Two ball bearings carry a robot's wheel shaft in the bore of an aluminium block, and something has to stop them from sliding out toward the wheel. The outer bearing's outer ring is 32 mm across, 19 mm inside, and sits 0.1 mm below the block's round end face, which is 50 mm across and has four M3 threads on a 41 mm circle. The inner ring, 18.4 mm across, turns with the shaft and its 16 mm collar. A wheel hub with a 28 mm boss turns 3.75 mm in front of the face. If a roller jams, the wheel can pull outward with about 150 N. We need 900 a year for dry indoor use.

A flat ring is enough: it must bear on the outer ring, miss everything that turns, and fit in front of the hub. The 27 mm bore overlaps the outer ring by 2.5 mm all round and leaves 4.3 mm to the inner ring. The outside matches the block's 50 mm face.

At 2 mm thick it leaves 1.75 mm to the turning hub. Each screw holds 38 N that acts about 6 mm inside the screw circle; on a 10 mm width of ring that is 34 MPa, so thickness is not critical. Four 3.4 mm holes take the M3 screws.

It is laser cut from 304 stainless sheet and tumbled. With no bends, threads or tight fits there is nothing left to machine, and the steel needs no coating beside the wheel.

The part in CadQuery (millimetres):

```python
"""Bearing retainer."""

import cadquery as cq

CLEAR = {2.5: 2.9, 3: 3.4, 4: 4.5, 5: 5.5}
BLOCK_LIP_D = 27
BOSS_D = 50
RETAINER_T = 2
RETAINER_PCD = 41


def make_bearing_retainer():
    return (
        cq.Workplane("XY")
        .circle(BOSS_D / 2)
        .circle(BLOCK_LIP_D / 2)
        .polarArray(RETAINER_PCD / 2, 45, 360, 4)
        .circle(CLEAR[3] / 2)
        .extrude(RETAINER_T)
    )


result = make_bearing_retainer()
```
